A robot's base axis needs a fixed stop for the rare case of a runaway. The stop stands on the cast aluminium pedestal and carries two dampers, one for each direction. Datum: centre of the seat, z up, y along the blow.

- Seat: flat pad, 38 mm in x by 140 mm in y, with M16 threads at y = ±45 and a 20 mm dowel in the middle that stands 25 mm proud.
- Dampers: 38 mm across, 57 mm long, axes along y at z = 57. Their free ends lie at y = ±70. Each is held by one M6 screw that enters 12 mm.
- The striking lug's underside passes at z = 41.
- Load: 85 kN along y on one damper, either way.
- Paint booth, solvent vapour.
- 400 a year.

The dampers leave 26 mm between them, so the block becomes a T: a 26 mm post on a foot 37 mm high, which stays 4 mm under the lug.

The blow acts 20 mm above the post's root, so 85 kN gives 1.7 kN m on a section of 38 × 26 mm. The skin yields, but a full plastic hinge would need 265 MPa, and normalised C45 has about 300. That is acceptable for a stop that is inspected after a hit.

The M16 screws lie under the dampers, so their heads are sunk 18 mm deep in 25 mm counterbores. The dowel, in a reamed hole 26 mm deep, takes the shear together with the friction of the clamped seat. One M6 thread goes right through the post and serves both dampers.

I saw the block from flat bar and mill the two shoulders; at this number a forging die wouldn't pay. It is tumbled and painted black.

CAD program (FreeCAD, mm):

```python
"""Stop block."""

import FreeCAD as App
import Part
from FreeCAD import Vector

CLEAR = {3: 3.4, 4: 4.5, 5: 5.5, 6: 6.6, 8: 9, 10: 11, 12: 13.5, 16: 17.5, 20: 24}

STOP_BLOCK = (38, 140, 76)
STOP_FOOT, STOP_POST = 37, 26  # the block is a T: its foot's height and its post's thickness
STOP_SCREWS = [(0, 45), (0, -45)]
STOP_SINK = 18
STOP_DOWEL = (20, 60)
CRUSH_CUP = (38, 3, 4)
CUP_Z = STOP_BLOCK[2] - CRUSH_CUP[0] / 2


def reamed(d, depth, lead):
    """Cutter for a reamed hole that goes up from z = 0. lead: a chamfer at the mouth."""
    r = d / 2
    core = (d - (0.5 if d > 13 else 0.2)) / 2  # the drill that goes before the reamer
    end = depth + 0.5  # how far that drill goes past the reamed seat
    corners = [(0, 0), (r + lead, 0), (r, lead), (r, depth), (core, depth), (core, end), (0, end + 0.6 * core), (0, 0)]
    section = Part.Face(Part.makePolygon([Vector(x, 0, z) for x, z in corners]))
    return section.revolve(Vector(0, 0, 0), Vector(0, 0, 1), 360)


wide, long, high = STOP_BLOCK
foot = Part.makeBox(wide, long, STOP_FOOT, Vector(-wide / 2, -long / 2, 0))
post = Part.makeBox(wide, STOP_POST, high, Vector(-wide / 2, -STOP_POST / 2, 0))
block = foot.fuse(post).removeSplitter()

for x, y in STOP_SCREWS:
    block = block.cut(Part.makeCylinder(CLEAR[16] / 2, STOP_FOOT, Vector(x, y, 0)))
    block = block.cut(Part.makeCylinder(25 / 2, STOP_SINK, Vector(x, y, STOP_FOOT - STOP_SINK)))

block = block.cut(reamed(STOP_DOWEL[0], 26, lead=1))

# M6 tap through the post
block = block.cut(Part.makeCylinder(6 / 2, STOP_POST + 2, Vector(0, -STOP_POST / 2, CUP_Z), Vector(0, 1, 0)))

result = block
Part.show(result)
```
